- A bench's seat beam ends in a saddle that is bolted to a hollow crossbar. This part lets each bolt be tightened hard without crushing the crossbar.
- Crossbar: rectangular tube, 50 mm tall, 40 mm deep, with 2 mm walls. It can be drilled to suit.
- Bolts: two M10, vertical, 44 mm to each side of the crossbar's middle.
- The saddle's flanges lie above and below the crossbar, 51 mm apart, and must slide on from the front.
- Tightening: about 40 N·m by hand spanner, or 20 kN of clamp force.
- Two per bench, 60,000 a year.

The clamp force needs a solid path from the upper wall to the lower one, since the crossbar has nothing between them. A short round tube round the bolt gives it.

I take 15 × 2 mm tube. Its 11 mm bore passes an M10 bolt with 1 mm to spare, and its section of 82 mm² carries 20 kN at about 245 MPa. That calls for S355, with a yield of 355, rather than the softer S235.

The length is exactly the crossbar's height, 50 mm. It goes into holes drilled through both walls, is welded at both ends and dressed flush, so nothing stands in the way when the saddle slides on. Sawing and tumbling are all the work it needs before welding.

The model, in FreeCAD:

```python
"""Saddle spacer."""

import FreeCAD as App
import Part
from FreeCAD import Vector

CROSSBAR = (50, 40, 2)
M10_TUBE = (15, 2)
SADDLE_SPACER_L = CROSSBAR[0]

stock = M10_TUBE
length = SADDLE_SPACER_L

outer = Part.makeCylinder(stock[0] / 2, length)
inner = Part.makeCylinder(stock[0] / 2 - stock[-1], length)

result = outer.cut(inner)
Part.show(result)
```
